Two of these make a folding propeller that turns anticlockwise seen from above. The blade pivots 19 mm from the rotor's axis on a steel sleeve 5.98 mm outside, in a gap that leaves 5 mm between its washers, and a hub block begins 8.5 mm inboard of the pivot. The next rotor's axis is 500 mm away, with a propeller of the same size. Below is a motor 58 mm across whose rim is 10.5 mm under the middle of the gap; the blade must pass over it when folded back. A pair has to lift 30 N at about 5,100 rpm from a motor that gives 0.55 N·m continuously and 0.95 N·m at peak, and must stand 5,600 rpm. Students will break some, so it should be cheap to replace. 6,000 a year.

Cheap spares in thousands mean moulding, and PA6-GF30 is stiff and tough enough for a thin blade. The tip reaches 209 mm from the pivot, 228 mm from the axis, which leaves about 43 mm to the next propeller.

The chord shrinks from 45 mm near the root to 20 mm near the tip, and the blade angle from 21 to 7 degrees, as the speed rises outward. The trailing edge stays 0.8 mm thick so that the mould fills.

The eye is 16 mm across and 4.8 mm thick, bored 6.1 mm. About 21 g centred 99 mm from the axis pulls 710 N at 5,600 rpm, or 15 MPa beside the bore. Lift is harder on it: 15 N bends the 15.5 x 3.7 mm shank with about 2 N·m, nearly 80 MPa if it stood alone, as its rounded edges leave a section modulus of only about 26 mm³. A wedge on top therefore carries the level of the eye's top face out to 28 mm from the pivot. It adds only about 0.5 mm to the shank, so 60 to 70 MPa of bending stress remains. That stress repeats in every flight, so the root needs an endurance test.

CAD program (CadQuery, mm):

```python
"""Blade CCW."""

import math
import cadquery as cq

ROOT_T = 4.8
ROOT_R = 8
ROOT_RIB_HALF, ROOT_RIB_L = 5.5, 28
PIVOT_D = 6
BLADE_SHANK = ((3, 7, -7, 0, 0, 3.8, 1), (10, 7.5, -8, 0.2, -0.4, 3.7, 0.8), (19, 10.5, -13.5, 2, -3.4, 4, 0.4), (30, 13, -21.5, 3.7, -7.8, 4, 0.1), (41, 14, -28, 4.5, -11.5, 3.8, 0))
BLADE_SPAN = (BLADE_SHANK[-1], (80, 13, -24, 4.5, -6.5, 3.3, 0), (120, 11.5, -20, 3.3, -4, 2.8, 0), (160, 9, -16.5, 1.5, -3, 2.3, 0), (199, 6, -13.5, -0.5, -3, 1.7, 0))
BLADE_TIP = (BLADE_SPAN[-1], (204.5, 1.5, -14, -0.3, -2, 1.4, 0), (209, -9, -16, 0.8, 0.2, 1.1, 0))
BLADE_CAMBER, TRAILING_T = 0.04, 0.8  # a trailing edge that fills


def camber_point(row, u):
    """The point of a blade section's middle line at the share u of its chord."""
    x, lead, trail, lead_z, trail_z, _, full = row
    return cq.Vector(x, lead + (trail - lead) * u, lead_z + (trail_z - lead_z) * u + 4 * BLADE_CAMBER * (1 - full) * (lead - trail) * u * (1 - u))


def blade_section(row):
    thick, full = row[5:]

    def half(u):
        foil = 1.3 * math.sqrt(u) * (1 - u) * (thick - TRAILING_T) + TRAILING_T / 2 * min(1, 4 * math.sqrt(u))
        bar = (thick - TRAILING_T) / 2 * math.sqrt(1 - (2 * u - 1) ** 4) + TRAILING_T / 2 * min(1, 4 * math.sqrt(u))
        return cq.Vector(0, 0, foil + (bar - foil) * full)
    shares = (1, 0.92, 0.78, 0.6, 0.42, 0.26, 0.12, 0.03)
    points = [*(camber_point(row, u) + half(u) for u in shares), camber_point(row, 0), *(camber_point(row, u) - half(u) for u in shares[::-1])]
    return cq.Wire.assembleEdges([cq.Edge.makeSpline(points, parameters=list(range(len(points)))), cq.Edge.makeLine(points[-1], points[0])])


def make_blade_ccw():
    blade = cq.Workplane("XY").cylinder(ROOT_T, ROOT_R)
    for rows in (BLADE_SHANK, BLADE_SPAN, BLADE_TIP):
        blade = blade.union(cq.Workplane(obj=cq.Solid.makeLoft([blade_section(row) for row in rows])))
    # a wedge runs from the eye along the shank
    wedge = (
        cq.Workplane("XY")
        .workplane(offset=0.5)
        .polyline([(0, -ROOT_RIB_HALF - 1), (ROOT_RIB_L, -1.5), (ROOT_RIB_L, 1.5), (0, ROOT_RIB_HALF + 1)])
        .close()
        .extrude(ROOT_T / 2 - 0.5, taper=25)
    )
    pivot = cq.Workplane("XY").circle(PIVOT_D / 2 + 0.05).extrude(ROOT_T, both=True)
    return blade.union(wedge).cut(pivot)


result = make_blade_ccw()
```
